Please design the pivot pin for a trailing squeegee. The same pin serves twice: upright, where the squeegee swings 25° each way, and level, where it rolls 3° each way. That makes 300 a year.

From one end, the pin meets:
- a 12 mm steel plate with a 25.2 mm hole, in which it must be fixed for good. On the plate's far side 9 mm are free;
- a boss 60 mm long with a flanged bronze bush at each end, bore 25 mm, each flange 2 mm thick;
- a washer, 32 mm across, held by an M8 × 20 screw, that keeps the boss on.

The boss must turn freely, without noticeable end play. Worst load, on the upright pin: 18 kg hung 235 mm from its axis, doubled by bumps, so 83 N m. Dirty water runs over it daily, and nobody will grease it.

Rust would seize an ungreased pivot, so the pin is turned from 304 bar and left bare; it is masked when its plate is coated.

The shank is 24.9 mm in diameter, 0.1 mm under the bushes. Its length follows from the stack: 12 + 60 + 2 × 2 = 76 mm, plus 0.3 mm so that the washer clamps on the pin and not on the boss. The far end has a 1 mm chamfer to enter the bushes and an M8 thread 20 mm deep.

A head, 38 mm across and 6 mm thick, lies against the plate's far side and is welded there with 309L filler, which suits stainless on mild steel. It keeps the weld away from the running surface and fits the 9 mm.

Bending is mild: 83 N m over 1,516 mm³ is 55 MPa.

The part in build123d (millimetres):

```python
"""Swing pin."""

from functools import cache
from build123d import *

END_TAP = 20
SWING_D = 25
SWING_PLAY = 0.1
BOSS_L = 60
LINER_FLANGE = 2
SWING_ARM_T = 12
CUT = Mode.SUBTRACT


def posts(d, z0, z1, points=((0, 0),), mode=Mode.ADD):
    add([Solid.make_cylinder(d / 2, abs(z1 - z0), Plane((x, y, min(z0, z1)))) for x, y in points], mode=mode)


def shape(*corners):
    """A face with these corners; a third number rounds the corner."""
    face = Face(Wire.make_polygon([c[:2] for c in corners]))
    for x, y, r in (c for c in corners if len(c) > 2):
        face = face.fillet_2d(r, [face.vertices().sort_by_distance((x, y, 0))[0]])
    return face if face.normal_at().Z > 0 else -face


def spun(*corners):
    """A solid of revolution about z from (radius, z) corners."""
    return Solid.revolve(Plane.XZ * shape(*corners), 360, Axis.Z)


PIN_L = SWING_ARM_T + BOSS_L + 2 * LINER_FLANGE + 0.3
SWING_PIN_R = (SWING_D - SWING_PLAY) / 2
SWING_PIN = [(0, -6), (18.5, -6), (19, -5.5), (19, 0), (SWING_PIN_R, 0), (SWING_PIN_R, PIN_L - 1), (SWING_PIN_R - 1, PIN_L), (0, PIN_L)]


@cache
def make_swing_pin():
    with BuildPart() as piece:
        add(spun(*SWING_PIN))
        posts(8, PIN_L - END_TAP, PIN_L, mode=CUT)
    return piece.part


result = make_swing_pin()
```
